- 1,200 a year, 20 in each robot.
- Each joins a removable sheet cover to a peg on the chassis, without anything showing outside.
- Datum: a point on the chassis plate, 22.5 mm in from the cover's inner face.
- Peg: an M5 cap screw's head, 8.5 mm across, 12 mm to one side of the datum along the cover. On some covers it is to the left, on others to the right.
- Most covers slide 14 mm along the wall to take the peg in; one drops over it. Before the slide, the peg must be clear of the hook.
- At some places an M5 screw through the datum locks the cover.
- Load: 150 N outward, if someone pulls at the cover at one hook.
- Painted, indoors.

One shape should serve left and right, so the hook is symmetrical, with an open fork at each side and a 5.5 mm screw hole between them. It is an L of 1.5 mm DC01, laser-cut and folded once. The 20 mm leg is spot-welded to the cover.

The foot is 40 mm wide. After a 14 mm slide back, the peg's edge is 21.75 mm from the middle, just outside the foot, so the cover can be lifted away. Each fork is 9.4 mm wide, which leaves 0.45 mm round the peg for paint and position errors.

A pull on the cover loads the 7.3 mm strip of metal behind the peg. With 150 N acting 4.7 mm from the fork's end, it bends at 705 N mm / 13.3 mm³ = 53 MPa, which mild sheet stands easily. Between the fork and the screw hole 4.5 mm of metal remains.

CAD program (build123d, mm):

```python
"""Cover hook."""

import math
from build123d import *

SIDES = (-1, 1)  # left, right
SKIN = 1.5
CLEAR = {3: 3.4, 4: 4.5, 5: 5.5, 6: 6.6, 8: 9}  # ISO 273, medium
RELIEF = 2
TOP_SCREW_IN = 24
PEG_HOLE = 9.4  # goes over an M5 cap head
HOOK_W = 40
HOOK_LEG = 20
HOOK_PEG = 12


def rim(corners):
    return list(zip(corners, [*corners[1:], corners[0]]))


def facing(corners):
    return sum((a.cross(b) for a, b in rim(corners)), Vector()).normalized()


def set_back(corners, by):
    """A flat outline with each edge moved inward; by gives one distance, or one for each edge."""
    corners = [Vector(c) for c in corners]
    by = by if isinstance(by, list) else [by] * len(corners)
    inward = [facing(corners).cross(b - a).normalized() for a, b in rim(corners)]
    moved = []
    for k, corner in enumerate(corners):
        c = inward[k - 1].dot(inward[k])
        moved.append(corner + (inward[k - 1] * (by[k - 1] - c * by[k]) + inward[k] * (by[k] - c * by[k - 1])) / (1 - c * c))
    return moved


def in_line(first, second):
    way = (first[1] - first[0]).normalized()
    low, high = sorted((p - first[0]).dot(way) for p in second)
    return all((p - first[0]).cross(way).length < 1e-4 for p in second) and min(high, (first[1] - first[0]).length) - max(low, 0) > 1


def folded(t, inside, *panels, seams=(), reliefs=()):
    """A sheet of thickness t from the corners of its panels on one face; the metal of the first lies toward the point inside.
    Panels that share an edge are bent there with an inner radius of t. seams: (panel, corner, corner, gap) is a cut edge, set back by the gap.
    reliefs: corners where two bends meet, and both end short."""
    panels = [[Vector(c) for c in panel] for panel in panels]
    cut = lambda k, edge: [gap for n, a, b, gap in seams if n == k and in_line(edge, (Vector(a), Vector(b)))]
    if facing(panels[0]).dot(Vector(inside) - panels[0][0]) > 0:
        panels[0].reverse()
    links = []
    for k in range(1, len(panels)):
        n, hinge, root = next((n, e, f) for n in range(k) for e in rim(panels[n]) for f in rim(panels[k]) if in_line(e, f) and not cut(n, e) + cut(k, f))
        if (hinge[1] - hinge[0]).dot(root[1] - root[0]) > 0:
            panels[k].reverse()
        links.append((n, rim(panels[n]).index(hinge), k, next(j for j, f in enumerate(rim(panels[k])) if in_line(hinge, f))))
    gaps = [[sum(cut(k, edge)) for edge in rim(panel)] for k, panel in enumerate(panels)]
    bends = []
    for n, i, k, j in links:
        a, b = rim(panels[n])[i]
        turn, angle = facing(panels[n]).cross(facing(panels[k])).normalized(), facing(panels[n]).get_angle(facing(panels[k]))
        radius = 2 * t if turn.dot(b - a) > 0 else -t
        gaps[n][i] = gaps[k][j] = abs(radius) * math.tan(math.radians(angle / 2))
        bends.append((turn, angle, radius))
    flats = [set_back(panel, gap) for panel, gap in zip(panels, gaps)]
    with BuildPart() as sheet:
        for flat in flats:
            extrude(Face(Wire.make_polygon(flat)), amount=t, dir=-facing(flat))
        for (n, i, k, j), (turn, angle, radius) in zip(links, bends):
            (a, b), normal = rim(flats[n])[i], facing(flats[n])
            way = (b - a).normalized()
            low, high = sorted((p - a).dot(way) for p in rim(flats[k])[j])
            a, b = a + way * max(low, 0), a + way * min(high, (b - a).length)
            a, b = (p + way * s * RELIEF * any((p - corner).length < 5 * t for corner in reliefs) for p, s in [(a, 1), (b, -1)])
            add(Solid.revolve(Face(Wire.make_polygon([a, b, b - normal * t, a - normal * t])), angle, Axis(a - normal * radius, turn)))
    return sheet.part


def strip(t, width, stations, order, inside=(0, 0, 0)):
    """A strip along x, bent at its (x, z) stations; order lists its straights, each beside an earlier one."""
    panels = [[(a, -width / 2, u), (b, -width / 2, v), (b, width / 2, v), (a, width / 2, u)] for (a, u), (b, v) in zip(stations, stations[1:])]
    return folded(t, inside, *[panels[k] for k in order])


# Spot-welded inside a cover. A peg lies in one of its two forks, and the cover's screw goes through its origin
wall = TOP_SCREW_IN - SKIN
with BuildPart() as hook:
    add(strip(SKIN, HOOK_W, [(-12, 0), (wall, 0), (wall, HOOK_LEG)], (0, 1), (0, 0, HOOK_LEG)))
    with BuildSketch():
        Circle(CLEAR[5] / 2)
        with Locations(*[(0, s * HOOK_W / 2) for s in SIDES]):
            SlotCenterToCenter(HOOK_W - 2 * HOOK_PEG, PEG_HOLE, rotation=90)
    extrude(amount=SKIN, mode=Mode.SUBTRACT)

result = hook.part
```
